- 6,000 a year, for a lathe steady rest in which a slotted brass finger slides on an iron frame and must be locked where it is set.
- Stack, from the finger's outer face: finger 8 mm thick and 13.9 mm wide, with a slot 8.5 x 43.5 mm; frame 12.5 mm thick with an 8.4 mm hole; washer 1.6 mm; M8 nut 6.8 mm high.
- The finger must keep at least 25 mm of travel along its slot.
- An M5 x 0.8 feed screw runs along the slot, 4 mm below the finger's outer face. This part is its nut, so it must not turn.
- Clamping force 5 kN at 8 N m. A careless hand may reach 25 N m.
- Keep the pressure on the brass under 100 N/mm² at 8 N m.
- At most 5 mm may stand out beyond the finger.

The cross thread is the difficulty. A 5 mm hole through a round 8 mm shank leaves 13 mm² of steel, which 5 kN loads to about 380 N/mm². I therefore give the bolt an oval neck, 16 x 8.3 mm. It keeps 41 mm² beside the hole, so the stress falls to 123 N/mm², and it gives the feed screw up to 16 mm of thread. Its flat sides key in the slot, and 27.5 mm of travel remains.

The neck is 7.6 mm high, 0.4 mm less than the finger, so it cannot bottom on the frame before the head clamps. The head is 20 x 14 mm and 3 mm thick. It bears on about 89 mm² of brass at 56 N/mm².

Head and neck are cold headed and the M8 thread is rolled. The cross hole is then drilled, countersunk at both ends and tapped in a jig. The bolt is then hardened, because 25 N m would put about 385 N/mm² in the neck and 427 in the M8 thread. The shank is 29 mm long and ends flush with the nut.

The part in build123d (millimetres):

```python
"""Lock bolt. Clamps the finger under its head, and is the nut of the adjusting screw."""

from build123d import *

FINGER_T = 8
SLOT_W = 8.5
SCREW_D = 5
LOCK_D = 8
LOCK_L = 29
LOCK_HEAD_D, LOCK_HEAD_W, LOCK_HEAD_T = 20, 14, 3
OVAL_L, OVAL_W, OVAL_H = 16, SLOT_W - 0.2, FINGER_T - 0.4  # neck that keys it in the slot
LEAD_IN_D = 5.4  # countersinks of the cross thread
HEAD_CHAMFER = 0.5
BOLT_CHAMFER = 1
ON_BASE = (Align.CENTER, Align.CENTER, Align.MIN)
HANGING = (Align.CENTER, Align.CENTER, Align.MAX)

with BuildPart() as bolt:
    Cylinder(LOCK_HEAD_D / 2, LOCK_HEAD_T, align=HANGING)
    chamfer(bolt.edges().sort_by(Axis.Z)[0], HEAD_CHAMFER)
    Box(LOCK_HEAD_D, LOCK_HEAD_W, LOCK_HEAD_T, align=HANGING, mode=Mode.INTERSECT)
    with BuildSketch():
        SlotOverall(OVAL_L, OVAL_W)
    extrude(amount=OVAL_H)
    Cylinder(LOCK_D / 2, LOCK_L, align=ON_BASE)
    chamfer(bolt.edges().sort_by(Axis.Z)[-1], BOLT_CHAMFER)
    with PolarLocations(OVAL_L / 2, 2), Locations(Location((0, 0, FINGER_T / 2), (0, 90, 0))):
        CounterSinkHole(SCREW_D / 2, LEAD_IN_D / 2, OVAL_L / 2, 90)

result = bolt.part
```
